This part closes the top and both sides of a 1U rack panel and carries its drawer. Heights are from the panel's underside, depths from the rack face. Slide spacers bear on its inner sides, 435.6 mm apart, held by M4 screws 15.5 up at depths 19, 67 and 195; the front ones see about 520 N sideways. Mounting angles take M3 screws at depths 12 and 44, 7.8 and 35.8 up. A floor piece inside shares the lower ones and has two more at 150 and 230. Two M3 stop screws hang 149 either side of centre at depth 41.5, in the way of a drawer rim whose top passes 39.5 up. Shut, the drawer ends at depth 238. With the 404 wide drawer out, its cable clamps reach back to 23 and need a nut driver from above. Cables slide over the rear edge. The next unit starts 44.45 up, depth may reach 280, and an M4 earth stud is needed. We build 3,000 a year.

A U of 1.2 mm steel does this with two bends, so it is turret-punched, folded and powder-coated, with threads and earth pad masked. At 42 high it leaves 0.8 mm above the stop screws' 1.65 mm heads.

The top is notched 409 wide and back to depth 24, which clears the drawer by 2.5 a side and the clamps by 1. The rear edge of the top is hemmed, because a raw edge would cut into cable jackets.

The sheet alone is too thin for M3 threads, so they sit in drawn collars. At the upper angle screws a 1.2 collar gives 2.4 mm of thread. The stop screws' collars are only 0.8 high: the gap over the drawer's rim is 1.3, and 0.5 must stay free. Their thread is therefore 2 mm long. The slide screws and lower M3 screws pass through plain holes.

The model, in CadQuery:

```python
"""Cover."""

import cadquery as cq

SIDES = (-1, 1)
RACK_H = 43.65
MID = RACK_H / 2  # half the panel's height; the angle screws lie 14 above and below it
SHELL_T, SHELL_R = 1.2, 1.2  # sheet thickness and inside bend radius
SHELL_COLLAR = 1.2
STOP_COLLAR = 0.8
M3_CLEAR = 3.4
M4_CLEAR = 4.5
SHELL_W, SHELL_H = 438, 42
SHELL_FRONT, SHELL_REAR = 1, 250
NOTCH_W, NOTCH_Y = 409, 24
HEM_W, HEM_R, HEM_LEG = 400, 0.6, 6  # the top's rear edge, on which cables may slide
HEM_Y = SHELL_REAR - HEM_R - SHELL_T
BASE_W = SHELL_W - 2 * SHELL_T
BASE_SCREW_Y = (150, 230)
EAR_SCREW_Y, EAR_SCREW_DZ = (12, 44), 14
SHELL_EARTH = (238, 34.5)
SLIDE_Y = 2
SLIDE_Z = 15.5
CHANNEL_HOLES = (17, 65, 193)
CHANNEL_SCREW_Y = [SLIDE_Y + y for y in CHANNEL_HOLES]
DRAWER_D = 220
END_RIM = 15
STROKE, RECESS = 180, 18
FACE_Y = RECESS - STROKE
STOP_X, STOP_Y = 149, FACE_Y + DRAWER_D - END_RIM - 3 / 2  # the M3 stop screws meet the rear rim


def block(w, h, r):
    """Block as deep as the cover, standing on z = 0, with its upper long edges rounded."""
    return (
        cq.Workplane("XY", origin=(0, SHELL_FRONT, 0))
        .box(w, HEM_Y - SHELL_FRONT, h, centered=(True, False, False))
        .edges("|Y and >Z")
        .fillet(r)
    )


def hem():
    """Rear edge of the top sheet, folded back under it."""
    r = HEM_R + SHELL_T
    z = SHELL_H - r
    return (
        cq.Workplane("YZ")
        .moveTo(HEM_Y, z + r)
        .threePointArc((HEM_Y + r, z), (HEM_Y, z - r))
        .lineTo(HEM_Y - HEM_LEG, z - r)
        .lineTo(HEM_Y - HEM_LEG, z - HEM_R)
        .lineTo(HEM_Y, z - HEM_R)
        .threePointArc((HEM_Y + HEM_R, z), (HEM_Y, z + HEM_R))
        .close()
        .extrude(HEM_W / 2, both=True)
    )


def side_holes(points, d):
    """Cutter for holes through both sides, at points (y, z)."""
    return cq.Workplane("YZ").pushPoints(points).circle(d / 2).extrude(SHELL_W, both=True)


cover = (
    block(SHELL_W, SHELL_H, SHELL_R + SHELL_T)
    .cut(block(BASE_W, SHELL_H - SHELL_T, SHELL_R))
    .union(hem())
    .cut(cq.Workplane("XY").box(NOTCH_W, 2 * NOTCH_Y, SHELL_H, centered=(True, True, False)))
)

# collars for the stop screws, under the top
stops = [(s * STOP_X, STOP_Y) for s in SIDES]
cover = cover.union(
    cq.Workplane("XY", origin=(0, 0, SHELL_H - SHELL_T))
    .pushPoints(stops)
    .circle((3 + SHELL_T) / 2)
    .extrude(-STOP_COLLAR)
).cut(cq.Workplane("XY").pushPoints(stops).circle(3 / 2).extrude(SHELL_H))

# collars for the ear screws, inside the sides
ears = [(y, MID + EAR_SCREW_DZ) for y in EAR_SCREW_Y]
for s in SIDES:
    cover = cover.union(
        cq.Workplane("YZ", origin=(s * BASE_W / 2, 0, 0))
        .pushPoints(ears)
        .circle((3 + SHELL_T) / 2)
        .extrude(-s * SHELL_COLLAR)
    )

cover = (
    cover.cut(side_holes(ears, 3))
    .cut(side_holes([(y, MID - EAR_SCREW_DZ) for y in EAR_SCREW_Y + BASE_SCREW_Y], M3_CLEAR))
    .cut(side_holes([(y, SLIDE_Z) for y in CHANNEL_SCREW_Y], M4_CLEAR))
    .cut(cq.Workplane("YZ").moveTo(*SHELL_EARTH).circle(4 / 2).extrude(SHELL_W))
)

result = cover
```
